Design the upright pin on which a floor robot's front caster swivels. Heights are from the floor: the caster's plastic fork grips it in a 3.96 mm hole from 20.6 to 27.45 mm, and above that it turns in a fixed plastic bush with a 4.16 mm bore from 27.5 to 37.0 mm, goes in from above and must keep the fork from falling out. Over the bush there is a space 6.8 mm wide. A door sill can push the caster back with 15 N at 3.5 mm, the floor may be wet, and 60,000 are needed a year.

The sill's push decides the strength: 15 N × 24 mm up to the bush is 360 N mm, and a 4 mm pin sees 360/6.28 = 57 MPa. That is far below what stainless steel 304 bears, and it doesn't rust on wet floors.

A pin with a head is a natural cold-headed part. One blow on 4 mm wire forms it with hardly any waste, where turning would cut the whole shank from thicker bar. Knurling where the fork grips keeps it from turning or creeping out. A plain shank would have only 0.04 mm of interference, which plastic slowly gives up. So a straight knurl, rolled after heading, runs from 21.2 to 26.6 mm above the floor. At 4.1 mm across it has 0.14 mm of interference and bites into the fork, yet it passes through the bush's 4.16 mm bore. Its limits are 4.08 and 4.12 mm.

The shank is 16.7 mm long, from the hole's floor to the head. The head, 5.6 mm across and 1.4 mm thick, overlaps the bush and has 0.6 mm of room each side. It stops 0.3 mm above the bush, so the caster swivels freely. A bevelled tip leads the pin into the fork.

The model, in build123d:

```python
"""Caster stem."""

from build123d import *

STEM_D = 4
STEM_Z = (20.6, 37.3)
STEM_HEAD = (5.6, 1.4)
STEM_KNURL, KNURL_D = (21.2, 26.6), 4.1  # 4.08 to 4.12: it bites into the fork and passes through the bush
GROOVES, GROOVE_W = 24, 0.22  # width of each groove's flanks, which meet at a right angle


def stem_profile():
    (low, high), r, head_r, top = STEM_Z, STEM_D / 2, STEM_HEAD[0] / 2, STEM_Z[1] + STEM_HEAD[1]
    knurl = [(r, STEM_KNURL[0]), (KNURL_D / 2, STEM_KNURL[0]), (KNURL_D / 2, STEM_KNURL[1]), (r, STEM_KNURL[1])]
    return [(0, low), (r - 0.3, low), (r, low + 0.5), *knurl, (r, high - 0.2), (r + 0.2, high), (head_r - 0.2, high), (head_r, high + 0.2), (head_r, top - 0.3), (head_r - 0.3, top), (0, top)]


with BuildPart() as stem:
    with BuildSketch(Plane.XZ):
        Polygon(*stem_profile(), align=None)
    revolve(axis=Axis.Z)
    with BuildSketch(Plane.XY.offset(STEM_KNURL[0])):  # the knurl's grooves
        with PolarLocations(KNURL_D / 2, GROOVES):
            Rectangle(GROOVE_W, GROOVE_W, rotation=45)
    extrude(amount=STEM_KNURL[1] - STEM_KNURL[0], mode=Mode.SUBTRACT)

result = stem.part
```
